- Turning face of a small rotary actuator. Datum: its axis, load face z = 0.
- Tooling: six M4 on a 32 mm circle, one at 0°; centred on 42 h8 outside or an 18 mm spigot 1 mm high; 3 mm dowel on the 32 circle between two screws.
- Drive shaft: end face at z = −6.5, 20 mm outside, with six M2.5 threads on a 12.5 circle and a 2.5 mm dowel at 0°, midway between two of them, 7.5 from the axis and 1.5 proud. Its bearing's inner ring, up to 23.8 mm, ends at z = −9.5.
- A fixed ring surrounds the shaft: bore 23.6, outside 43, top at z = −6.5.
- Two stop arms, at 180° and 270°, roots 15.4 wide, each on two M3 screws 8 apart at z = −4; stop force 5.6 N at 39 mm radius.
- Loads: 78 N sideways at z = 31, 78 N down, 74 N up. A 6 mm tube passes through.
- 1,500 a year.

Rim, hub and web share very little height. The rim is 6 mm thick and clears the fixed ring by 0.5 mm. A 23 mm hub passes through that ring with 0.3 mm all round, centres on the shaft and ends at the bearing's inner ring. The 2.5 mm web seats on the shaft.

The recess, 18 H8 and 4 mm deep, hides the M2.5 heads and leaves 1.5 mm for the spigot. The sideways load puts about 2 × 78 × 37.5/(6 × 6.25) = 156 N on the worst screw, and lift adds 12 N. Their holes leave only 0.8 mm to the 8 mm bore, which I accept because the hub takes the side load.

Two notches, 15.5 wide with floors 18.5 from the axis, stop the arms from twisting. The arms' threads run 0.5 mm from the M4 threads and from the rim's underside, so their places are tight.

It is turned in 6061-T6, milled and anodised.

The model, in build123d:

```python
"""Table."""

from build123d import *

PITCH = {2: 0.4, 2.5: 0.45, 3: 0.5, 4: 0.7, 5: 0.8, 6: 1, 17: 1}  # ISO metric, coarse but for M17 x 1
TAP_DRILL = {2: 1.6, 2.5: 2.05, 3: 2.5, 4: 3.3, 5: 4.2, 6: 5.2, 17: 16}  # the M6 core also passes an M5 screw
CLEARANCE = {2: 2.4, 2.5: 2.9, 3: 3.4, 5: 5.5}
LEAD_IN = 0.3
MAIN_BEARING = (20, 32, 7, 23.8)  # 6804
MAIN_BEARING_Z = 25.5
MAIN_BEARING_TOP = MAIN_BEARING_Z + MAIN_BEARING[2]
SLOT_W, SLOT_L, SLOT_DEEP = 3, 5, 4  # H8, for a 3 mm ISO 2338 dowel
TABLE_Z, TABLE_D, TABLE_RIM, TABLE_CHAMFER = 42, 42, 6, 0.5  # outside h8
RECESS_D, RECESS_DEEP, HOLLOW_D = 18, 4, 8  # recess H8
TABLE_WEB = 2.5
TABLE_HUB_D = 23
LOAD_THREAD, LOAD_CIRCLE, LOAD_HOLES, LOAD_SINK_D = 4, 32, 6, 4.6
TABLE_SLOT_ANGLE = 30
HUB_SCREW = 2.5
HUB_CIRCLE = 12.5
HUB_SCREWS = 6
HUB_ANGLE = 30
DOWEL_PROUD = 1.5
DOWEL_AT = (7.5, 0)
DOWEL_SLIP_D = 2.6
NOTCH_W, NOTCH_R = 15.5, 18.5
ARM_ANGLES = (180, 270)
WHEEL_TOP = TABLE_Z - RECESS_DEEP - TABLE_WEB
ARM_SCREW = 3
ARM_SCREW_SPAN = 8
ARM_SCREW_Z = 38
ARM_SINK_D = 3.3
ARM_SCREW_DEEP = 7.8  # the screws engage 7 and are tightened to 1 N m, about 1.7 kN against 5.8 that strips them
ON_BASE = (Align.CENTER, Align.CENTER, Align.MIN)
HANGING = (Align.CENTER, Align.CENTER, Align.MAX)


def chamfered(corners):
    """The (diameter, z) points of a closed half section, from corners (diameter, z) or (diameter, z, chamfer)."""
    points = []
    for before, (d, z, *size), after in zip([corners[-1], *corners], corners, [*corners[1:], corners[0]]):
        for other in (before, after) if size else ():
            way = Vector((other[0] - d) / 2, other[1] - z).normalized() * size[0]
            points.append((d + 2 * way.X, z + way.Y))
        if not size:
            points.append((d, z))
    return points


def half_section(corners):
    """The sketch that a turned piece is revolved from."""
    with BuildSketch(Plane.XZ) as section:
        with BuildLine():
            Polyline([(d / 2, z) for d, z in chamfered(corners)], close=True)
        make_face()
    return section.sketch


def bore(d, depth, lead_in=0):
    """A flat-bottomed hole down from each current location."""
    Cylinder(d / 2, depth, align=HANGING, mode=Mode.SUBTRACT)
    if lead_in:
        Cone(d / 2, d / 2 + lead_in, lead_in, align=HANGING, mode=Mode.SUBTRACT)


def drilled_depth(thread, depth):
    return depth + 2 * PITCH[thread]


def tapped(thread, depth, lead_in=0):
    """A blind tapped hole down from each current location, with its deeper core hole."""
    bore(thread, depth, lead_in)
    bore(TAP_DRILL[thread], drilled_depth(thread, depth))


def far_face(x, y=0, z=0):
    return Plane((x, y, z), x_dir=(0, 1, 0), z_dir=(1, 0, 0))


def dowel_slot(radius, angle):
    with BuildSketch() as slot:
        with PolarLocations(radius, 1, angle):
            SlotOverall(SLOT_L, SLOT_W)
    return slot.sketch


def table_section():
    """z = 0 is the load face. The web seats on the drive shaft's end face, WHEEL_TOP; the hub is piloted on the shaft and shuts in the main bearing's pressed inner ring."""
    web, hub = WHEEL_TOP - TABLE_Z, MAIN_BEARING_TOP - TABLE_Z
    return [(HOLLOW_D, -RECESS_DEEP), (RECESS_D, -RECESS_DEEP), (RECESS_D, 0), (TABLE_D, 0, TABLE_CHAMFER), (TABLE_D, -TABLE_RIM, 0.2),
            (TABLE_HUB_D, -TABLE_RIM), (TABLE_HUB_D, hub, 0.2), (MAIN_BEARING[0], hub, LEAD_IN), (MAIN_BEARING[0], web), (HOLLOW_D, web)]


with BuildPart() as table:
    revolve(half_section(table_section()), Axis.Z)
    with PolarLocations(LOAD_CIRCLE / 2, LOAD_HOLES):
        bore(LOAD_THREAD, TABLE_RIM, (LOAD_SINK_D - LOAD_THREAD) / 2)
    with PolarLocations(HUB_CIRCLE / 2, HUB_SCREWS, HUB_ANGLE):
        bore(CLEARANCE[HUB_SCREW], TABLE_Z - WHEEL_TOP)
    extrude(dowel_slot(LOAD_CIRCLE / 2, TABLE_SLOT_ANGLE), SLOT_DEEP, dir=(0, 0, -1), mode=Mode.SUBTRACT)
    with Locations(Location((*DOWEL_AT, WHEEL_TOP - TABLE_Z), (180, 0, 0))):
        bore(DOWEL_SLIP_D, DOWEL_PROUD + 0.2)
    for angle in ARM_ANGLES:
        with Locations(Rot(0, 0, angle) * far_face(NOTCH_R, 0, ARM_SCREW_Z - TABLE_Z).location):
            Box(NOTCH_W, 2 * TABLE_RIM, TABLE_D / 2 - NOTCH_R, align=ON_BASE, mode=Mode.SUBTRACT)
            with GridLocations(ARM_SCREW_SPAN, 0, 2, 1):
                tapped(ARM_SCREW, ARM_SCREW_DEEP, (ARM_SINK_D - ARM_SCREW) / 2)

result = table.part
```
